- Lines the mouth of a rectangular tube, so that a bar slides in it by hand to set the upper arm's length on a therapy machine.
- Tube inside: 16 × 31 mm, welded stainless, corner radius 1 mm.
- Bar: 10 × 25 mm, corner radius 1 mm, hard-anodised aluminium, on the tube's centre.
- Two M6 screws come through one wide wall on its centre line, 22 and 46 mm from the mouth. They must reach the bar.
- Load: about 20 N·m of bending across the bar's 25 mm height, and 18 N·m of twist.
- No lubricant near the patient.
- 300 machines a year.

Acetal runs dry on anodised aluminium and saves broaching the tube. A one-piece sleeve would need a long, narrow rectangular hole, so I split it at mid height into two equal channels. Each is milled from bar with an open slot.

The length is 70 mm, and the bar's rounded corners leave flats of 8 and 23 mm. Bending then presses with 6 × 20,000 / (8 × 70²) = 3.1 MPa, and twist with 6 × 18,000 / (70 × 23²) = 2.9 MPa, both low for acetal.

Each half has 0.05 mm of play to the tube and 0.1 mm to the bar, and 0.8 mm chamfers pass the tube's corners. Half notches 6.2 mm wide cross the split edge at both screws. Two halves together let the screws through to the bar, and the screws in turn keep the liners from creeping out.

The program draws the liner 15.9 mm wide, for an inside of exactly 16 × 31 mm. A welded tube strays from that by a few tenths and its seam can stand proud inside, so liners all milled to that one size could jam or rattle. I therefore ask the tube's designer to order it with its inner seam removed. Each batch of tube is measured, and the liners' outer faces are milled to lie 0.05 mm inside its tightest walls; tubes from one rolling differ little. Only the liner's walls grow or shrink by this, so the bar stays on the tube's centre. Liners, spares included, are kept with their batch of tube.

The part in CadQuery (millimetres):

```python
"""Link liner, one of two equal halves. z runs along the tube toward its mouth, which is at z = 212; the tube's centre is at x = y = 0."""

import cadquery as cq

LINER_FIT, LINER_PLAY, LINER_CHAMFER, LINER_NOTCH = 0.05, 0.1, 0.8, 6.2  # play to the tube and to the bar on each side, corner chamfer, width of a notch
LINK = (20, 35, 2)  # the tube's nominal width, height and wall; the liner's outer faces are milled to suit the inside measured in each batch
LINK_L = 212
LINK_LINER_L = 70
LINK_KNOB_X = 190
LINK_STOP_X = 166
LINK_BAR = (10, 25)


def liner_channel(bar):
    """Half the width of a liner's channel, and its depth."""
    return bar[0] / 2 + LINER_PLAY, bar[1] / 2 + LINER_PLAY


tube = LINK
bar = LINK_BAR
notches = [LINK_KNOB_X, LINK_STOP_X]

(half, depth), (w, h) = liner_channel(bar), [side / 2 - tube[2] - LINER_FIT for side in tube[:2]]

channel = cq.Workplane("XY").rect(2 * half, 2 * depth).extrude(LINK_L)
notch_cuts = (
    cq.Workplane("YZ")
    .pushPoints([(0, z) for z in notches])
    .rect(LINER_NOTCH, LINER_NOTCH)
    .extrude(w, both=True)
)

liner = (
    cq.Workplane("XY", origin=(0, -h, LINK_L - LINK_LINER_L))
    .box(2 * w, h - LINER_PLAY, LINK_LINER_L, centered=(True, False, False))
    .edges("|Z and <Y")
    .chamfer(LINER_CHAMFER)
    .cut(channel)
    .cut(notch_cuts)
)

result = liner
```
